In a pallet shuttle's lift, a tensioning shoe is drawn up against a chain by an M8 screw that hangs from this part. The part sits on a vertical steel wall; the screw's axis is 19 mm out from it, and the screw's head bears on top. A chain passes with its near side 42 out from the wall, and a cover closes the space 25 above the part's underside. Drawing the chain's slack run tight loads the screw with up to 500 N. We need 300 a year.

This is a small bracket with one hole, so I cut it flat from 8 mm S235 by laser and weld its straight edge to the wall. A folded bracket with its own screws would need more parts and more holes in the wall.

It stands 32 mm out, which leaves 10 mm to the chain and 13 mm of material beyond the screw's axis. It is 30 mm wide. The 500 N pull at 19 mm gives 9.5 N m at the weld; over a section of 30 x 8 that is 30 MPa.

The hole is 9 mm, a normal clearance for M8, so the screw can follow the shoe if the two aren't quite in line. Above the 8 mm plate 17 mm remains to the cover, and the screw's head needs less than 6. The outer corners are rounded by 8 mm.

The part in OpenSCAD (millimetres):

```openscad
// Jack lug.

$fn = 96;

WALL_T = 10;
SHELF_T = 8;
WALL_X = 228;
LUG = [32, 30];
JACK_X = 257;
CLEAR_8 = 9;
CORNER_R = 8;
eps = 0.01;

module outline() {
    hull() {
        translate([0, -LUG[1] / 2])
            square([LUG[0] - CORNER_R, LUG[1]]);
        for (side = [-1, 1])
            translate([LUG[0] - CORNER_R, side * (LUG[1] / 2 - CORNER_R)])
                circle(r = CORNER_R);
    }
}

difference() {
    linear_extrude(height = SHELF_T)
        outline();
    translate([JACK_X - WALL_X - WALL_T, 0, -eps])
        cylinder(h = SHELF_T + 2 * eps, d = CLEAR_8);
}
```
